On a tracked mower a horizontal steel shelf, which carries the track's wheels, sticks out from an upright side plate. The track's pull tries to bend the shelf up against the plate. This part braces the corner beside the drive sprocket.

Measure from the corner, out along the shelf and up the plate:

- the shelf reaches 138 mm out, the plate 183 mm up;
- a weld seam, up to 5 mm high, runs along the corner;
- the moving track begins 12 mm out, and from there the part must stay below 160 mm;
- the track's guide horns and the sprocket turn further out, and from 54 mm out it must stay below 40 mm;
- on the side towards the sprocket, the gearbox's bolts sit on the plate 100 and 160 mm up, and their flanges come within 2 mm of the part.

The bending moment is 123 N m, shared by two of these parts. We need 1,600 a year, for use in mud and wet grass.

A flat web across the corner is stiffest for its mass, so this is a 4 mm S235 plate, laser cut and welded along both edges.

It stands 58 mm out on the shelf and 166 mm up the plate, so the moment is handed over along a long seam. The free edge leans inward as it rises: 38 mm deep at 101 mm up, and 6 mm at the top. At 12 mm out it is 154 mm high, below the track's limit.

Each rib takes 62 N m. If that still acted in full where the rib is 38 mm deep, the section of 4 × 38² / 6 = 963 mm³ would see 64 MPa, so 4 mm is enough. The inner corner is cut off by 7 mm to pass over the weld seam. For 10 mm above and below each gearbox bolt, the face towards the sprocket is left unwelded, so that no bead lifts the bolt's flange.

CAD program (FreeCAD, mm):

```python
"""Drive rib."""

import FreeCAD as App
import Part
from FreeCAD import Vector

PLATE = 4
BEAM_TOP = 164
SNIPE = 7
UP = Vector(0, 0, 1)


def outline(*corners):
    """A face through corners (x, y)."""
    points = [Vector(x, y, 0) for x, y in corners]
    return Part.Face(Part.makePolygon(points + points[:1]))


def rib(*edge):
    """A plate that stands on the shelf, against the side plate; its free edge runs through points (depth, z), with z from the ground and the shelf's top at BEAM_TOP.
    In the solid the corner is the origin, x runs out along the shelf and y up the plate."""
    face = outline((0, SNIPE), (SNIPE, 0), *[(depth, z - BEAM_TOP) for depth, z in edge], (0, edge[-1][1] - BEAM_TOP))
    return face.extrude(UP * PLATE)


result = rib((58, BEAM_TOP), (58, BEAM_TOP + 6), (38, 265), (6, 330))
Part.show(result)
```
